Side arms on a strap-on running-blade frame keep the wearer's calf from tipping. Each arm is an upright tube that staff slide and turn to suit the leg, then lock with a key. Design the cap that locks it.

- Tube: 20 mm outside, 1.5 mm wall, aluminium. It must not be dented.
- The tube lies in a half-round seat in a block 48 mm wide and 56 mm long. The block's face is 0.5 mm short of the tube's axis.
- The block has four M5 threads, 38 mm apart across the tube and 30 mm apart along it. Their button-head screws are 9.5 mm across and pull about 2.5 kN each.
- The arm's end reaches 144 mm sideways from the tube's axis.
- 80 a year; used indoors and on damp grass.

The cap must squeeze the tube before it touches the block. Its flat face starts 0.5 mm beyond the tube's axis, which leaves a 1 mm gap to the block for the screws to pull on.

Four screws give 10 kN. With friction of 0.15 on both halves, the grip is 2 × 0.15 × 10 kN × 10 mm = 30 Nm, or about 200 N at the arm's end. The seat runs the block's full 56 mm, which spreads the squeeze along the thin tube.

The back is round, 13.5 mm in radius, so 3.5 mm of metal covers the tube. The ears are 5 mm thick. A 3 mm fillet joins them and ends 14.1 mm from the axis, just clear of the screw heads at 14.25 mm. It is milled from 6061-T6 bar in two set-ups, seat first.

CAD program (CadQuery, mm):

```python
"""Arm clamp. The tube's axis is y."""

import cadquery as cq

M4, M5, M6, M8 = 4, 5, 6, 8
CLEAR = {M4: 4.5, M5: 5.5, M6: 6.6, M8: 8.4}  # clearance holes
PLAY = 0.1
BLOCK_H = 56
BLOCK_L = 48
CLAMP_GAP = 0.5
CAP_T, CAP_R, CAP_BLEND, CAP_CORNER, CAP_PITCH = 5, 13.5, 3, 4, (38, 30)
ARM_D = 20
CAP_HOLES = [(i * CAP_PITCH[0] / 2, j * CAP_PITCH[1] / 2) for i in (-1, 1) for j in (-1, 1)]

CAP_TOP = CLAMP_GAP + CAP_T

plate = (
    cq.Workplane("XY", origin=(0, 0, CLAMP_GAP))
    .box(BLOCK_L, BLOCK_H, CAP_T, centered=(True, True, False))
)
below = (
    cq.Workplane("XY", origin=(0, 0, CLAMP_GAP))
    .rect(2 * BLOCK_L, 2 * BLOCK_H)
    .extrude(-2 * CAP_R)
)

clamp = (
    cq.Workplane("XZ")
    .circle(CAP_R)
    .extrude(BLOCK_H / 2, both=True)
    .union(plate)
    .cut(below)
)

# blends between the round and the flanges
clamp = (
    clamp.edges("|Y")
    .edges(cq.selectors.BoxSelector((-CAP_R, -1, CAP_TOP - PLAY), (CAP_R, 1, CAP_TOP + PLAY)))
    .fillet(CAP_BLEND)
)

clamp = clamp.cut(cq.Workplane("XZ").circle(ARM_D / 2).extrude(BLOCK_H, both=True))
clamp = clamp.edges("|Z").fillet(CAP_CORNER)

result = (
    clamp.copyWorkplane(cq.Workplane("XY", origin=(0, 0, CAP_TOP)))
    .pushPoints(CAP_HOLES)
    .hole(CLEAR[M5])
)
```
